A vacuum drying oven has a thermometer well: a steel tube, closed at the bottom, that comes up through the cabinet's painted top. This part covers the tube's mouth and guides a 6 mm glass thermometer into it. Heights count from the cabinet's top, on the tube's axis.

- Tube: 12.7 mm outside, 9.5 mm bore. Its end stands 11 mm high when cold.
- Hole in the cabinet: 20 mm, concentric with the tube when cold. Heat moves the tube up to 1.5 mm sideways, and the hole must stay covered.
- The thermometer must find its way in easily and stay clear of the tube's steel edge.
- The part must come off by hand and must not scratch the paint.
- It must bear 250 °C where it touches the tube, and pass little heat to the fingers.
- Quantity: 400 a year.

Glass, paint and a hot tube all touch this part, so I turn it from PTFE. It is soft, conducts little heat and serves to about 260 °C.

The cap simply rests on the cabinet. Its socket is 13 mm wide, which leaves 0.15 mm round the tube, and 12 mm deep, which leaves 1 mm above the cold tube. While the tube is cold, the cap's weight therefore lies on the sheet and the tube only centres it. A 0.5 mm chamfer helps the socket over the tube.

The outside is 26 mm. With the tube 1.5 mm off centre, the cap still laps the 20 mm hole by 13 - 10 - 1.5 = 1.5 mm, less the small play in the socket.

The guide hole is 7 mm, so a 6 mm thermometer has 0.5 mm all round and can't reach the edge of the 9.5 mm bore. A 90° cone, 12 mm wide at the top, leads its tip in.

CAD program (CadQuery, mm):

```python
"""Well cap. Lies over the well's mouth and guides a glass thermometer."""

import cadquery as cq

EDGE = 0.5
WELL_PROUD = 11
CAP_D, CAP_H, CAP_EDGE, CAP_HOLE, CAP_MOUTH = 26, 18, 1, 7, 12
CAP_SOCKET, CAP_BORE = WELL_PROUD + 1, 13

cap = (
    cq.Workplane("XY")
    .circle(CAP_D / 2)
    .extrude(CAP_H)
    .faces(">Z")
    .edges()
    .chamfer(CAP_EDGE)
    .faces("<Z")
    .workplane()
    .cskHole(CAP_BORE, CAP_BORE + 2 * EDGE, 90, depth=CAP_SOCKET)
    .faces(">Z")
    .workplane()
    .cskHole(CAP_HOLE, CAP_MOUTH, 90)
)

result = cap
```
